A robot's floor rail needs an accurate seat for one profile rail and for the gear rack beside it. The frame below is a welded 6 m beam, 120 mm wide, and no mill in the shop takes it. Three pieces of 2 m lie end to end on each; 900 a year.

Datum is the profile rail's centre line, which is also the beam's. The rail is 28 mm wide and has M8 screws every 80 mm. The rack is 29 mm square. Its pitch line lies 77 mm inboard with the teeth facing inboard and 3 mm proud of it, and its M8 screws lie 16 mm behind the pitch line every 250 mm. The beam has M8 threads in two rows at ±40 mm, 450 mm apart, ten to a piece. They are only roughly in place, and the beam's top isn't flat. Along a piece the rail's screws and the beam's threads are centred; the rack's first screw lies 115.8 mm from the right-hand end, looking inboard.

The carriage presses with up to 8 kN. The pinion pushes 5 kN along the rack, and 1.8 kN square to it.

Accuracy can't come from the beam, so it has to come from the strip and from how it is set.

The strip is a 130 x 20 flat bar of S235 with two lanes, each 3 mm deep, milled in one set-up. Rail and rack therefore keep their distance whatever the beam does. Between the lanes a 37 mm land is left. One edge is the shoulder for the rail. The other backs the rack, and takes the pinion's 1.8 kN without loading the screws. The rack's lane runs out at the bar's edge, level with the tooth tips.

Ten 11 mm holes let M8 screws float 1.5 mm each way, to make up for the beam's threads. They stand on the lands, where there is room for washers. Eight tapped holes take jacking screws, which level the strip before resin is poured under it. Twenty-five threads are for the rail and eight for the rack, in the 17 mm left under the lanes.

The part in CadQuery (millimetres):

```python
"""Rack strip. Origin in the middle of the bar, z up and x inboard; the profile rail's centre line lies at x = -15."""

import math
import cadquery as cq


def row(first, last, count):
    return [first + (last - first) * k / (count - 1) for k in range(count)]


BED_Y = 1000
GAUGE = 660
STRIP = (130, 20)
STRIP_X = 315
STRIP_L = 2000
LANE_DEPTH = 3
LANE_W = 40
STRIP_HOLE = 11
THREAD = 8
STRIP_SCREWS, STRIP_JACKS = [[(x, y) for x in (-40, 40) for y in ys] for ys in (row(-900, 900, 5), row(-840, 840, 4))]  # from the beam's middle
GUIDE_W = 28
GUIDE_SCREWS = row(-2960, 2960, 75)
RACK_MODULE = 3
RACK_H = 29
PINION_TEETH = 20
RACK_PITCH_X, RACK_SCREWS = -253, row(-2000, 2000, 17)
RACK_SCREW_X = RACK_PITCH_X - 16
DRIVE_XY = (RACK_PITCH_X + RACK_MODULE * PINION_TEETH / 2, 1470)
RACK_Y = DRIVE_XY[1] + 42 * math.pi * RACK_MODULE
GUIDE_EDGE, RACK_EDGE = (GAUGE - GUIDE_W) / 2 - STRIP_X, RACK_PITCH_X + RACK_MODULE - RACK_H + STRIP_X


def lane(x):
    return (
        cq.Workplane("XY", origin=(x, 0, STRIP[1] / 2 - LANE_DEPTH))
        .box(LANE_W, STRIP_L + 24, LANE_DEPTH, centered=(False, True, False))
    )


rail_x = STRIP_X - GAUGE / 2
strip_screws = [(rail_x + dx, y) for dx, y in STRIP_SCREWS]
jacking_screws = [(rail_x + dx, y) for dx, y in STRIP_JACKS]
guide_screws = [(rail_x, y) for y in GUIDE_SCREWS if abs(y) < STRIP_L / 2]
rack_screws = [(RACK_SCREW_X + STRIP_X, y + RACK_Y - BED_Y) for y in RACK_SCREWS if abs(y + RACK_Y - BED_Y) < STRIP_L / 2]

result = (
    cq.Workplane("XY")
    .box(STRIP[0], STRIP_L, STRIP[1])
    .cut(lane(-GUIDE_EDGE - LANE_W))  # rail lane
    .cut(lane(RACK_EDGE))  # rack lane
    .copyWorkplane(cq.Workplane("XY", origin=(0, 0, STRIP[1] / 2)))
    .pushPoints(strip_screws)
    .hole(STRIP_HOLE)
    .pushPoints(jacking_screws + guide_screws + rack_screws)
    .hole(THREAD)
)
```
